Three round optics in a spectrograph, a splitter, a filter and a grating, each need a fixed upright holder of the same kind.
- Each optic is 30 mm across and 3 mm thick and is cemented in after alignment. Its front face must be open to light from wide angles.
- The optic's centre is 65 mm above the deck.
- The deck has two clearance holes for M4 screws from below, 24 mm apart, on a line 4 mm behind the optic's front face and centred on it. The screws reach 8 mm above the deck.
- Light also passes through the splitter and filter. The splitter stands at 45° to its beam, and at least the middle 9 mm of that beam must get through.
- Stray reflections must be kept low.
- 1200 holders a year.

A plain upright plate does the job for all three, so I mill one shape from 8 mm aluminium and anodise it black. It is 38 mm wide and 84 mm high, which leaves about 4 mm of metal round the optic.

The seat is 30.2 mm across and 3 mm deep, so the optic lies flush and no rim shades its face. Behind it a 27 mm hole leaves a 1.6 mm ledge for the cement.

At 45° the thickness matters. By the back of the plate the splitter's beam has moved about 6.6 mm sideways, and the hole's edge is then some 5 mm from the beam's axis. The middle 9 mm passes, but a wider beam is clipped on one side. A thinner plate would pass more but leave less metal round the M4 threads, which sit in the middle of the 8 mm.

Those threads are 10 mm deep in the foot, for screws that reach 8 mm.

The model, in CadQuery:

```python
"""Optic mount. The optic's face lies at the origin and looks along +z; y is up."""

import cadquery as cq

DECK_Z = 260
BEAM_Z = 325
OPTIC_D = 30
MOUNT_T = 8
THREAD = {3: 0.5, 4: 0.7, 5: 0.8, 6: 1, 8: 1.25, 10: 1.5, 12: 1}


def tap(places, d, depth):
    """Blind threads, their core holes three pitches deeper."""
    return places.cboreHole(round(d - THREAD[d], 1), d, depth, depth + 3 * THREAD[d])


drop = BEAM_Z - DECK_Z
p = (
    cq.Workplane("XY", origin=(0, (19 - drop) / 2, -MOUNT_T))
    .box(38, drop + 19, MOUNT_T, centered=(True, True, False))
    .edges("|Z")
    .fillet(2)
    .copyWorkplane(cq.Workplane("XY"))
    .pushPoints([(0, 0)])
    .cboreHole(OPTIC_D - 3, OPTIC_D + 0.2, 3)
)
p = tap(
    p.copyWorkplane(cq.Workplane("XZ", origin=(0, -drop, 0))).pushPoints(
        [(-12, -MOUNT_T / 2), (12, -MOUNT_T / 2)]
    ),
    4,
    10,
)

result = p
```
